A small servo motor turns the last axis of a robot's wrist. This gear sits on its shaft and drives an equal gear beside it.

- Datum: the shoulder on the motor shaft.
- Shaft: Ø14, 26 mm long from the shoulder, 5 mm key, M5 thread in its end. A hardened washer, Ø18, clamps the gear.
- Mating gear: module 1, 36 teeth, 20°, centre distance 36 mm, teeth from 15 to 27 mm.
- Ratio 1:1; backlash of the pair 0.12 mm.
- The motor is fitted with this gear on it, through a Ø40 hole.
- 1.2 N m steady, 3.6 N m peak, up to 6,000 rpm, both ways, in oil.
- 300 a year.

The ratio and centre distance fix 36 teeth of module 1. The tip circle is then 38 mm and passes the Ø40 hole.

Strength is no issue: 3.6 N m at 18 mm radius is 200 N, about 45 MPa at the tooth root. Wear and noise matter more, because the pitch line runs at 11 m/s. So I take 16MnCr5, hob it, case harden it, and have bore and flanks ground afterwards.

The teeth are 13 mm wide, from 14 to 27 mm, and overlap the mating gear by 1 mm toward the motor. The flanks are thinned by half of the pair's backlash.

The hub is Ø24, which leaves 2.7 mm over the keyway. The gear is 27 mm long on a 26 mm shaft, so the washer presses on the gear and never on the shaft's end.

CAD program (build123d, mm):

```python
"""J6 pinion."""

from math import acos, cos, degrees, pi, radians, sin, tan
from typing import NamedTuple
from build123d import *

TOP = Plane.XY


class Level(NamedTuple):
    """A face parallel to a plane, which looks along the plane's normal (way 1) or against it (way -1)."""
    plane: Plane
    z: float
    way: int = 1

    def frame(self, u=0, v=0):
        return Plane(self.plane.from_local_coords((u, v, self.z)), self.plane.x_dir, self.plane.z_dir * self.way)

    def raised(self, height):
        return Level(self.plane, self.z + self.way * height, self.way)


def polar(radius, angle, centre=(0, 0)):
    return centre[0] + radius * cos(radians(angle)), centre[1] + radius * sin(radians(angle))


def rect(u0, u1, v0, v1, r=0):
    return [(u0, v0, r), (u1, v0, r), (u1, v1, r), (u0, v1, r)]


KEY = {12: (4, 1.8), 14: (5, 2.3), 15: (5, 2.3), 24: (8, 3.3)}  # DIN 6885: width, depth in the hub
LEAD_IN = 0.5
CENTRE = (0, 0)


class Gear(NamedTuple):
    module: float
    teeth: int
    width: float
    length: float
    hub: float
    bore: float
    recess: tuple = None


J6_PINION = Gear(1, 36, 13, 27, 24, 14)
BACKLASH, GEAR_EDGE = {1: 0.06, 1.5: 0.075, 2: 0.1}, 0.3  # each gear's share of the backlash, by its module


def corners(outline):
    """Each corner of an outline as (start, middle, end) of its arc; a sharp corner has no middle."""
    result = []
    for before, here, after in zip(outline[-1:] + outline[:-1], outline, outline[1:] + outline[:1]):
        point, radius = Vector(*here[:2]), here[2] if len(here) > 2 else 0
        back, on = (Vector(*before[:2]) - point).normalized(), (Vector(*after[:2]) - point).normalized()
        if radius:
            half = acos(back.dot(on)) / 2
            result.append((point + back * (radius / tan(half)), point + (back + on).normalized() * (radius / sin(half) - radius), point + on * (radius / tan(half))))
        else:
            result.append((point, None, point))
    return result


def sketch(plane, outline, level=0):
    """The face within an outline."""
    edges, arcs = [], corners(outline)
    for (start, middle, end), following in zip(arcs, arcs[1:] + arcs[:1]):
        if middle is not None:
            edges.append(Edge.make_three_point_arc(start, middle, end))
        edges.append(Edge.make_line(end, following[0]))
    return plane.offset(level) * Face(Wire(edges))


def pad(plane, outline, start, end, mode=Mode.ADD):
    extrude(sketch(plane, outline, start), end - start, dir=plane.z_dir, mode=mode)


def revolved(profile, plane=TOP, centre=CENTRE):
    """The solid of a turned profile about the plane's normal."""
    section = sketch(Plane.XZ, [(d / 2, *rest) for d, *rest in profile])
    return Solid.revolve(section, 360, Axis.Z).transform_shape(Level(plane, 0).frame(*centre).reverse_transform)


def stepped(steps, inside=False, lead_in=LEAD_IN):
    """The profile of (diameter, from, to) steps, with a lead-in on every edge that stands out."""
    way, profile = -1 if inside else 1, []
    for k, (d, start, end) in enumerate(steps):
        free_start = k == 0 or way * (d - steps[k - 1][0]) > 2 * lead_in
        free_end = k == len(steps) - 1 or way * (d - steps[k + 1][0]) > 2 * lead_in
        profile += [(d - 2 * way * lead_in, start), (d, start + lead_in)] if free_start and lead_in else [(d, start)]
        profile += [(d, end - lead_in), (d - 2 * way * lead_in, end)] if free_end and lead_in else [(d, end)]
    return profile


def turn(outside, inside=0, lead_in=LEAD_IN, mode=Mode.ADD):
    """A turned body from its outside steps and its bore: one diameter, or steps."""
    start, end = outside[0][1], outside[-1][2]
    if inside:
        hollow = stepped(inside if isinstance(inside, list) else [(inside, start, end)], True, lead_in)
    else:
        hollow = [(0, start), (0, end)]
    add(revolved(stepped(outside, False, lead_in) + hollow[::-1]), mode=mode)


def tip_diameter(gear):
    return gear.module * (gear.teeth + 2)


def cut_teeth(gear, start, end):
    """Involute teeth of 20 degrees, one of them on +x."""
    pitch, pressure = gear.module * gear.teeth / 2, radians(20)
    base, root, top = pitch * cos(pressure), pitch - 1.25 * gear.module, pitch + 1.05 * gear.module

    def half_gap(radius):
        angle = acos(min(base / radius, 1))
        return degrees(pi / 2 / gear.teeth + BACKLASH[gear.module] / 2 / pitch + tan(angle) - angle - tan(pressure) + pressure)

    foot = max(base, root)
    left, right = ([Vector(*polar(r, side * half_gap(r)), start) for r in (root, foot, (foot + top) / 2, top)] for side in (1, -1))
    edges = [Edge.make_three_point_arc(*left[1:]), Edge.make_line(left[3], left[3] + Vector(1, 0)), Edge.make_line(left[3] + Vector(1, 0), right[3] + Vector(1, 0)),
             Edge.make_line(right[3] + Vector(1, 0), right[3]), Edge.make_three_point_arc(*right[1:]), Edge.make_line(right[0], left[0])]
    if foot > root:
        edges += [Edge.make_line(*left[:2]), Edge.make_line(*right[:2])]
    gap = Solid.extrude(Face(Wire(edges)), (0, 0, end - start))
    add([gap.rotate(Axis.Z, 360 * (k + 0.5) / gear.teeth) for k in range(gear.teeth)], mode=Mode.SUBTRACT)


def keyway(shaft, start, end, side=1):
    width, depth = KEY[shaft]
    pad(TOP, rect(0, side * (shaft / 2 + depth), -width / 2, width / 2), start, end, Mode.SUBTRACT)


def gear_steps(gear):
    """Outside and inside steps of a keyed gear's blank."""
    outside = [(gear.hub, 0, gear.length - gear.width), (tip_diameter(gear), gear.length - gear.width, gear.length)]
    if not gear.recess:
        return outside, [(gear.bore, 0, gear.length)]
    d, depth = gear.recess
    return outside, [(gear.bore, 0, gear.length - depth), (d, gear.length - depth, gear.length)]


gear = J6_PINION

with BuildPart() as wheel:
    turn(*gear_steps(gear), GEAR_EDGE)
    cut_teeth(gear, gear.length - gear.width, gear.length)
    keyway(gear.bore, 0, gear.length)

result = wheel.part
```
